Two M5 screws have to be anchored inside a carrying handle's tube, where no spanner reaches. The tube has a 14 mm bore and is open at one end, the datum. The screws enter through its lower wall, 20 and 90 mm from that end, and reach 9 mm past the wall. They must not press on the far side of the bore.

The handle lifts a 6 kg crate. Gripped 170 mm from the datum, measured level, it pulls on the inner screw with about 130 N and pushes down at the other. The crate is carried often and works outdoors. We build 20 a year, with one handle each.

Loose nuts would turn and could not be lined up inside a tube. One bar with both threads slides in from the open end, and once the first screw has caught, the second hole is in line.

It is sawn from 13 mm round 6061 bar, 1 mm under the bore, so it slides in easily and still lies close to the wall. At 110 mm long it holds both threads, with 20 mm beyond each.

The holes go right through and are tapped M5. The screws engage over 9 mm of the bar's 13 mm, so their tips stay inside it and never reach the far wall. Nine millimetres of thread in aluminium is ample for 130 N. But plain threads don't lock: with frequent carrying the screws could work loose, and the handle could then come off. So both are set with medium-strength thread locker, on degreased threads; a hex key still undoes them. Tumbling takes off the saw's burrs, which would otherwise catch in the tube.

The part in OpenSCAD (millimetres):

```openscad
// Nut bar for a carrying handle's tube. It stands along Z, with z = 0 at the tube's open end; in the tube, X points up.

$fn = 96;

HANDLE_D = 18;
HANDLE_WALL = 2;
HANDLE_BOLTS = [20, 90];  // the screws, from the tube's open end
NUT_BAR = 110;  // the bar's length

HANDLE_BORE = HANDLE_D - 2 * HANDLE_WALL;
NUT_BAR_D = HANDLE_BORE - 1;
eps = 0.1;

difference() {
    cylinder(d = NUT_BAR_D, h = NUT_BAR);
    for (z = HANDLE_BOLTS)  // tapped M5; the screws are set with thread locker
        translate([0, 0, z])
            rotate([0, 90, 0])
                cylinder(d = 5, h = NUT_BAR_D + 2 * eps, center = true);
}
```
